- The main surface of a roll-top desk, on which people write and lean.
- Datum: the desk's centre line (x) and the front of its posts (y).
- Framed on three sides by solid wood 25 mm thick: ends from x ±636, front edge up to y 70. Each has a groove 8 deep and 8.2 wide at mid-thickness. The board is glued to all three.
- The rear edge is free. A slatted curtain drops behind it, so nothing may pass y 671.
- It rests on the pedestals; the inner side frames stand 584 mm apart.
- From below, six 4.8 mm tapping screws reach 17 mm into it, at x ±254, y 100 and 614, and at x ±573, y 625. Two 4 mm wood screws pass up through it at x ±156, y 475 to hold a letter rack.
- Load: 500 N anywhere.
- Timber moisture varies by 4 points a year; 60 boards a year.

Glue on three sides rules out solid wood. Across 601 mm it would move about 601 x 0.24% x 4 = 5.8 mm and break the frame. Veneered plywood hardly moves, so I use it 25 mm thick, flush with its frame.

The worst load is 500 N midway between the pedestals. If only a 300 mm strip carries it, the stress is 500 x 584/4 / 31,250 = 2.3 MPa and the sag about 0.9 mm, taking 6 GPa for the plywood. An 18 mm board would sag 2.7 times as much.

Tongues 8 mm thick and 7.5 long run along the front and both ends. They keep the surfaces level and hide the joint. The rear edge is left plain for the curtain.

The six screw holes are 3.4 mm pilots, 19 deep, which leaves 6 mm of wood under the writing surface. The two for the rack go through and are countersunk below. Everything is sawn and routed.

The part in CadQuery (millimetres):

```python
"""Writing board."""

import cadquery as cq

END_GAP = 0.5
TENON, TONGUE = 8, 8  # thickness; depth of a groove
DESKTOP_T = 25
FRONT_W, SLOT_Y = 70, (671, 697)
TOP_SCREW_AT = [(254, 100), (254, 614), (573, 625)]
SIDE_X = 636
NEST_Y = 380
NEST_D = 190
NEST_SCREW_X = 156
HANDS = (-1, 1)

TOP_TONGUE = ((DESKTOP_T - TENON) / 2, (DESKTOP_T + TENON) / 2)
TOP_END = SIDE_X + TONGUE - END_GAP
TONGUE_Y = FRONT_W - TONGUE + END_GAP
BELOW = cq.Plane(origin=(0, 0, 0), xDir=(-1, 0, 0), normal=(0, 0, -1))
TOP_SCREWS = [(k * x, y) for k in HANDS for x, y in TOP_SCREW_AT]
NEST_SCREWS = [(k * NEST_SCREW_X, NEST_Y + NEST_D / 2) for k in HANDS]

tongue = cq.Workplane("XY", origin=(0, TONGUE_Y, TOP_TONGUE[0])).box(
    2 * TOP_END, SLOT_Y[0] - TONGUE_Y, TENON, centered=(True, False, False)
)

result = (
    cq.Workplane("XY", origin=(0, FRONT_W, 0))
    .box(2 * SIDE_X, SLOT_Y[0] - FRONT_W, DESKTOP_T, centered=(True, False, False))
    .union(tongue)
    .copyWorkplane(cq.Workplane(BELOW))
    .pushPoints(NEST_SCREWS)
    .cskHole(4.5, 8, 90)
    .copyWorkplane(cq.Workplane(BELOW))
    .pushPoints(TOP_SCREWS)
    .hole(3.4, 19)
)
```
